Design the forearm of a palletizing robot. Datum: elbow axis, x toward the wrist, y up, z along the axis.

The arm hangs beside the lower arm, whose elbow barrel ends at z = −22. A flanged elbow shaft enters from z = −128: 60 mm spigot, six M10 on 96. A drive link pulls on a 40 mm pressed stud, 250 mm from the elbow at 172°, with up to 41.6 kN in work, and up to 77 kN when the folding arms hit their stop at full speed; the link runs from z = −76 upward. At x = 1,080 a wrist shaft turns in two 35 × 62 × 18 taper roller bearings with 8 mm seals outside them. Its side plates stand at z = 91 and −130.

Seven lines, 5 to 9 mm, come from below just past the elbow, need a free loop inside, and leave on top before the wrist.

The wrist carries about 85 kg, with 9.5 m/s² sideways in every cycle. Weight here costs motor torque. Indoors, 20 a year.

Weight counts most here, so the arm is a hollow A356 sand casting with an 11 mm wall, hardened before machining. A core forms the inside, and slots through both flanks let it out.

The back rises to about 225 mm above the elbow axis. That hump gives the cables room for their loop, and adds depth where the bending is greatest. Toward the wrist the box tapers.

The lines enter through a 110 × 44 window at x = 215 and leave through one of 110 × 36 at x = 930. Both have R16 corners, because slewing twists the box across them: an estimated ±51 MPa, to be tested.

The hub's near face is at z = −24, 2 clear of the barrel. The stud's boss is 50 thick, from z = −128 to −78, to hold a pressed stud under 41.6 kN: the edge of its bore then bears about 150 MPa, under the casting's yield of 170. A hit on the stop, at 77 kN, makes that about 280, and the edge takes a set. After such a hit the stud must be gauged for tilt and looseness before the robot works on, and the arm changed if it shows either. The nose runs from −128 to 89, so its two bearings stand far apart against sideways tilt. Each seat is 28 deep for bearing and seal, 0.04 under size.

CAD program (CadQuery, mm):

```python
"""Upper arm."""

import math
import cadquery as cq

UPPER_LENGTH, UPPER_ANGLE = 1080, -31
CRANK_LENGTH, CRANK_ANGLE = 250, 141
CRANK_LEAD = CRANK_ANGLE - UPPER_ANGLE
STOCK, DRAFT = 3, 1.5  # machining stock and draft of the castings
LEAD = 1  # lead-in chamfer
TIGHT = 0.04
PITCH = {3: 0.5, 4: 0.7, 5: 0.8, 6: 1, 8: 1.25, 10: 1.5, 12: 1.75, 16: 2}
WRIST_BEARING_OUTSIDE = 62
ELBOW_SEAL_BORE = 60
DRIVE_EYE_RADIUS = 45
TAIL_FACE = -78
TAIL_BACK = -128
DRIVE_SHANK = 40
WINDOW_R = 16
TIE_SPAN = 39
TIE_HOLE = 6
UPPER_NEAR, UPPER_FAR, UPPER_PARTING, UPPER_HUB_R = -24, TAIL_BACK, -102, 78
UPPER_WALL = 11
UPPER_ROWS = [  # along the arm: underside, back, far side, near side
    (-245, 2, 68, -123, -80), (-135, -26, 128, -123, -71), (-25, -45, 188, -123, -44), (85, -12, 224, -123, -30), (195, 48, 227, -123, -30),
    (305, 64, 218, -123, -31), (415, 62, 205, -122, -33), (525, 55, 186, -122, -35), (635, 44, 163, -121, -37), (745, 32, 138, -120, -40),
    (855, 16, 112, -119, -43), (965, -4, 83, -118, -45), (1075, -30, 34, -117, -46)]
UPPER_SLOTS, UPPER_SLOT_WIDTH = [((110, 168), (300, 152)), ((590, 118), (790, 82))], 34
CABLE_IN, CABLE_OUT, INLET, OUTLET, UPPER_WINDOW_MID = 215, 930, (110, 44), (110, 36), -81
UPPER_TIES = [(530, 120, -122), (835, 68, -119.25)]
ELBOW_PCD = 96
NOSE_R, NOSE_NEAR, NOSE_SEAT = 47, 89, 28
NOSE_BORE = 55


def polar(length, angle, start=(0, 0)):
    return (start[0] + length * math.cos(math.radians(angle)), start[1] + length * math.sin(math.radians(angle)))


def circle_of(pcd, count, first=0, centre=(0, 0)):
    return [polar(pcd / 2, first + 360 * k / count, centre) for k in range(count)]


def top(tool, z, spot=(0, 0)):
    """The tool on a face that looks along +Z."""
    return tool.translate((*spot, z))


def under(tool, z, spot=(0, 0)):
    """The tool on a face that looks along -Z."""
    return tool.rotate((0, 0, 0), (1, 0, 0), 180).translate((*spot, z))


TAIL = polar(CRANK_LENGTH, CRANK_LEAD)
NOSE = (UPPER_LENGTH, 0)
ELBOW_HOLES = circle_of(ELBOW_PCD, 6)


def turned(*profile):
    """A solid of revolution about Z through (radius, z) points."""
    return cq.Workplane("XZ").polyline(profile).close().revolve(360, (0, 0), (0, 1))


def belt(plane, *wheels):
    """The band that runs anticlockwise round (x, y, radius) wheels, from a first wheel of no radius."""
    runs = []
    for (x0, y0, r0), (x1, y1, r1) in zip(wheels, wheels[1:] + wheels[:1]):
        way = math.degrees(math.atan2(y1 - y0, x1 - x0) - math.asin((r1 - r0) / math.hypot(x1 - x0, y1 - y0)))
        runs.append((polar(r0, way - 90, (x0, y0)), polar(r1, way - 90, (x1, y1))))
    outline = plane.moveTo(*runs[0][0])
    for (_, end), (onward, _) in zip(runs, runs[1:] + runs[:1]):
        outline = outline.lineTo(*end)
        if math.dist(end, onward) > 1e-6:
            outline = outline.tangentArcPoint(onward, relative=False)
    return outline.close().val()


def drum(radius, z0, parting, z1, edge=0, centre=(0, 0)):
    """A cast cylinder, drafted both ways from the parting."""
    lean = math.tan(math.radians(DRAFT))
    body = turned((0, z0), (radius - lean * (parting - z0), z0), (radius, parting), (radius - lean * (z1 - parting), z1), (0, z1))
    if edge:
        body = body.faces("<Z or >Z").edges().fillet(edge)
    return body.rotate((0, 0, 0), (0, 0, 1), 200).translate((*centre, 0))


def beam(rows, parting, corner, wall=0):
    """A box beam along X through (x, y0, y1, z0, z1) rows, with round corners and drafted flanks; with wall, the room inside it."""
    lean, sections = math.tan(math.radians(DRAFT)), []
    for x, y0, y1, z0, z1 in rows:
        y0, y1, z0, z1, r = y0 + wall, y1 - wall, z0 + wall, z1 - wall, corner - wall * 0.6
        low, high = lean * (parting - z0), lean * (z1 - parting)
        sections.append(belt(
            cq.Workplane("YZ", origin=(x, 0, 0)),
            (y1, parting, 0), (y1 - high - r, z1 - r, r), (y0 + high + r, z1 - r, r),
            (y0, parting, 0), (y0 + low + r, z0 + r, r), (y1 - low - r, z0 + r, r)))
    return cq.Workplane(obj=cq.Solid.makeLoft(sections))


def slot_between(a, b, width, z0, z1):
    (x0, y0), (x1, y1) = a, b
    return (
        cq.Workplane("XY", origin=((x0 + x1) / 2, (y0 + y1) / 2, z0))
        .slot2D(math.dist(a, b) + width, width, math.degrees(math.atan2(y1 - y0, x1 - x0)))
        .extrude(z1 - z0)
    )


def cable_window(x, size, y0, y1):
    return (
        cq.Workplane("XY")
        .box(size[0], y1 - y0, size[1], centered=(True, False, True))
        .edges("|Y").fillet(WINDOW_R)
        .translate((x, y0, UPPER_WINDOW_MID))
    )


def point_of(d):
    return d / 2 / math.tan(math.radians(70))


def tap_drill(d):
    return round(d - PITCH[d], 1)


def tapped(d, depth):
    """A blind tapped hole below z = 0; the drill goes three pitches deeper."""
    core, drilled = tap_drill(d), depth + 3 * PITCH[d]
    return turned((0, 0), (d / 2, 0), (d / 2, -depth), (core / 2, -depth), (core / 2, -drilled), (0, -drilled - point_of(core)))


def faced(d, above=2 * STOCK):
    """What a facing cut takes off above z = 0."""
    return cq.Workplane("XY").circle(d / 2).extrude(above)


def faced_seat(face, d, depth, lead=LEAD):
    """A facing cut above z = 0 and a bore below it with its lead-in."""
    return turned(
        (0, 2 * STOCK), (face / 2, 2 * STOCK), (face / 2, 0),
        (d / 2 + lead, 0), (d / 2, -lead), (d / 2, -depth), (0, -depth))


def upper_arm_skin():
    return (
        beam(UPPER_ROWS, UPPER_PARTING, 14)
        .union(drum(UPPER_HUB_R, UPPER_FAR - STOCK, UPPER_PARTING, UPPER_NEAR + STOCK, 3))
        .union(drum(DRIVE_EYE_RADIUS + 1, TAIL_BACK - STOCK, UPPER_PARTING, TAIL_FACE + STOCK, 2, TAIL))
        .union(drum(NOSE_R, UPPER_FAR - STOCK, UPPER_PARTING, NOSE_NEAR + STOCK, 2, NOSE))
    )


def upper_arm_room():
    room = (
        beam(UPPER_ROWS, UPPER_PARTING, 14, UPPER_WALL)
        .intersect(cq.Workplane("XY", origin=(445, 100, -100)).box(1130, 500, 200))
        .cut(drum(UPPER_HUB_R - 8, -160, UPPER_PARTING, 0))
    )
    return cq.Workplane(obj=max(room.solids().vals(), key=lambda solid: solid.Volume()))


part = upper_arm_skin().cut(upper_arm_room())

# Two slots through both sides; the cables enter from below and leave on top.
for a, b in UPPER_SLOTS:
    part = part.cut(slot_between(a, b, UPPER_SLOT_WIDTH, -143, -10))
part = part.cut(cable_window(CABLE_IN, INLET, 5, 110)).cut(cable_window(CABLE_OUT, OUTLET, 45, 125))

# Elbow hub
part = part.cut(top(faced(2 * UPPER_HUB_R + 4), UPPER_NEAR))
part = part.cut(under(faced_seat(2 * UPPER_HUB_R + 4, ELBOW_SEAL_BORE, 110), UPPER_FAR))
for spot in ELBOW_HOLES:
    part = part.cut(under(tapped(10, 24), UPPER_FAR, spot))

# A boss faced on both sides and bored for a drive stud.
part = part.cut(top(faced_seat(2 * DRIVE_EYE_RADIUS + 10, DRIVE_SHANK, TAIL_FACE - TAIL_BACK, 0.5), TAIL_FACE, TAIL))
part = part.cut(under(faced(2 * DRIVE_EYE_RADIUS + 10, 8), TAIL_BACK, TAIL))

# Nose
part = part.cut(cq.Workplane("XY", origin=(*NOSE, 100)).circle(NOSE_BORE / 2).extrude(-240))
nose_seat = faced_seat(2 * NOSE_R + 4, WRIST_BEARING_OUTSIDE - TIGHT, NOSE_SEAT)
part = part.cut(top(nose_seat, NOSE_NEAR, NOSE)).cut(under(nose_seat, UPPER_FAR, NOSE))

# Tie holes
for x, y, z in UPPER_TIES:
    part = part.cut(
        cq.Workplane("XY", origin=(x, y, z - 1))
        .pushPoints([(0, -TIE_SPAN / 2), (0, TIE_SPAN / 2)])
        .circle(TIE_HOLE / 2)
        .extrude(UPPER_WALL + 3 + 1)
    )

result = part
```
